- Ties a formed ABS shroud to the steel plate that it surrounds, one piece on each side.
- Datum: an M4 thread in the middle of the plate's 15 mm edge, its axis square to that edge.
- The shroud's underside is flat here and lies 72.5 mm above the thread, measured square to the shroud. It leans 13° to the plate, along the edge.
- Outward from the plate's edge there are 20 mm of room under the shroud.
- The shroud's outside is hidden here, as the cabinet's covers lie 12 mm above it. It may be drilled.
- Welded plate and formed shroud may each be out by some tenths of a millimetre.
- The arm stands on the plate and doesn't load it. It helps to carry the shroud, the top cover that is screwed to the shroud, and the pull of the arm's hose, which is held in the shroud; and it takes knocks.
- 400 a year.

A screw or rivet through the shroud would be hidden too, but glue saves the holes and the extra parts, so the joint there is glued. The one at the plate is a screw, so that the shroud comes off again. That gives a plain angle: a leg flat against the plate's edge and an 18 mm flange turned outward under the shroud, inside the 20 mm available.

It is 24 mm wide and bent from 2 mm galvanised sheet, 2 mm inside radius, so it needs no paint. The leg reaches 72.5 mm above the screw and 7 mm below it. The 13° lean needs no second bend: the whole angle is simply turned about its screw until the flange lies flat.

The hole is 5.5 mm for an M4 screw. That leaves 0.75 mm of play all round, so the screw still finds its thread when plate and shroud are a little out.

CAD program (build123d, mm):

```python
"""Shroud angle. Its flange is bonded under the shroud; its leg is screwed to the edge of the arm plate."""

import math
from typing import NamedTuple
from build123d import *

SHOULDER = Vector(211, 0, 890)
BASE_TILT = 20
X = Vector(1, 0, 0)
Y = Vector(0, 1, 0)


class Pattern(NamedTuple):
    """Screws of one size, evenly on a circle."""
    circle: float
    count: int
    screw: float
    first: float = 0

    def points(self, z=0.0):
        return [polar(self.circle / 2, self.first + 360 * k / self.count, z) for k in range(self.count)]


class Size(NamedTuple):
    """One size of twin joint: a T-shaped housing with one drive in its barrel and one in its neck.
    z is a drive's axis, 0 at the seat of the reducer's flange, with the output toward +z."""
    gear: int  # frame size of the strain wave reducer
    barrel: float  # housing: outside diameter
    seat: float  # from the neck's axis to the barrel's seat
    neck: float  # from the barrel's axis to the neck's seat
    waist: float  # least diameter of the neck
    mouth: float  # diameter of the neck at its seat
    blend: float  # radius between neck and barrel
    slant: tuple  # where the cap begins behind the neck's axis: away from the neck, and at the neck
    end: float  # the cap's face behind the neck's axis
    face: float  # diameter of that face
    cap_screws: Pattern
    band: float  # width of the seam band
    flange: tuple  # reducer: diameter and thickness
    flange_screws: Pattern
    body: float
    depth: float  # of the body below the seat
    reach: float  # of the output above the seat
    output: float
    output_screws: Pattern
    hub: tuple  # the input's diameter, its pilot and its bore
    hub_screws: Pattern
    stator: float  # motor
    gap: float
    rotor: float  # the rotor's bore
    stack: float
    winding: float
    bearing: tuple  # the rotor's rear bearing: bore, outside, width
    case_screws: Pattern
    brake: tuple  # diameter, length
    brake_screws: Pattern
    encoder: float  # diameter of its rings
    tube: tuple  # centre tube: diameter, wall

    @property
    def hub_t(self):
        return 2 if self.gear == 14 else 3

    @property
    def stack_z(self):
        return -self.depth - self.hub_t - self.hub_screws.screw - 0.5

    @property
    def bearing_z(self):
        return self.stack_z - self.stack - self.winding - 1

    @property
    def case_z(self):
        return self.bearing_z - self.bearing[2] - 1

    @property
    def brake_z(self):
        return self.case_z - self.brake[1]

    @property
    def grip(self):
        """Thread that the flange's screws take in the housing."""
        return 2 * self.flange_screws.screw + 1

    @property
    def pin(self):
        """The dowel that clocks a link on the output: diameter and length."""
        return (4, 10) if self.gear == 14 else (6, 12)

    @property
    def pin_at(self):
        return polar(self.output / 2 - self.pin[0], 180 / self.output_screws.count, self.reach)

    @property
    def lead(self):
        """Diameter of a motor core (0.5 or 1.5 mm2, PTFE), and of the hole for all three in their sleeve."""
        return (1.5, 4.5) if self.gear == 14 else (2.2, 6)


LARGE = Size(25, 114, 51, 150, 96, 114, 10, (8, 70), 95, 76, Pattern(102, 3, 3, 60), 11.5,
             (111, 7), Pattern(102, 12, 4, 15), 90, 22, 20, 76, Pattern(56, 12, 4), (51, 21, 17), Pattern(45.5, 4, 2.5),
             70, 51, 40, 30, 5, (20, 32, 7), Pattern(77, 4, 4, 45), (68, 11), Pattern(58, 3, 3), 30, (15, 1))


def heading(angle):
    return Vector(math.sin(math.radians(angle)), 0, math.cos(math.radians(angle)))


def polar(radius, angle, z=0.0):
    return Vector(radius * math.cos(math.radians(angle)), radius * math.sin(math.radians(angle)), z)


def frame(origin, x_dir, z_dir):
    return Location(Plane(origin, x_dir, z_dir))


def rounded_outline(corners):
    """A face through corners (u, v) or (u, v, radius)."""
    with BuildSketch() as outline:
        with BuildLine():
            Polyline(*[c[:2] for c in corners], close=True)
        make_face()
        for c in corners:
            if len(c) > 2 and c[2] > 0:
                fillet(outline.vertices().sort_by_distance((c[0], c[1], 0))[0], c[2])
    return outline.sketch.face()


def rod(d, z0, z1, at=Location()):
    """A cylinder on the z axis of at."""
    return at * Solid.make_cylinder(d / 2, abs(z1 - z0), Plane.XY.offset(min(z0, z1)))


def facing(point, way):
    """A place at point whose z axis points that way."""
    return Location(Plane(Vector(point), z_dir=Vector(way)))


def cut(*shapes):
    """Takes the shapes out of the piece that is being built."""
    add(list(shapes), mode=Mode.SUBTRACT)


TOP_Z = 890
REAR_X = 258
SLOPE_X, SLOPE_END_Z = 10, 728  # the top falls from here to this height at the rear
FOOT_D = 150
FOOT_Z = 44
WALL = 3.5
RECESS = 12
PANEL_SLACK = 5.5
PEDESTAL = frame(SHOULDER, heading(BASE_TILT + 90), heading(BASE_TILT))
SLOPE_ANGLE = math.degrees(math.atan2(TOP_Z - SLOPE_END_Z, REAR_X - SLOPE_X))
SLOPE = frame((SLOPE_X, 0, TOP_Z), heading(90 + SLOPE_ANGLE), heading(SLOPE_ANGLE))  # x runs down the top cover's slope
POST_Y = 90
TUBE = 30
FOOT_SEAT = (FOOT_D + 4, 1)  # diameter and depth: it is faced, bored and reamed in one set-up, after welding
ARM_PLATE, ARM_PLATE_Z = (170, 2 * POST_Y + TUBE, 15), FOOT_SEAT[1] - LARGE.neck - FOOT_Z
BRACKET_W = 24
BRACKET_T = 2
ANGLE_X = -27
ANGLE_FLANGE = 18
ANGLE_LOW = -7
ANGLE_FOOT = (PEDESTAL * Pos(ANGLE_X, 0, ARM_PLATE_Z - ARM_PLATE[2] / 2)).position
ANGLE_REACH = -(SLOPE.inverse() * Pos(ANGLE_FOOT)).position.Z - RECESS - 2 * WALL

t, top = BRACKET_T, ANGLE_REACH
with BuildPart() as angle:
    section = rounded_outline([(0, ANGLE_LOW), (0, top, 2 * t), (ANGLE_FLANGE, top), (ANGLE_FLANGE, top - t), (t, top - t, t), (t, ANGLE_LOW)])
    extrude(Plane.YZ.offset(-BRACKET_W / 2) * section, BRACKET_W, dir=X)
    cut(rod(PANEL_SLACK, -1, 3, facing((0, 0, 0), Y)))

result = angle.part
```
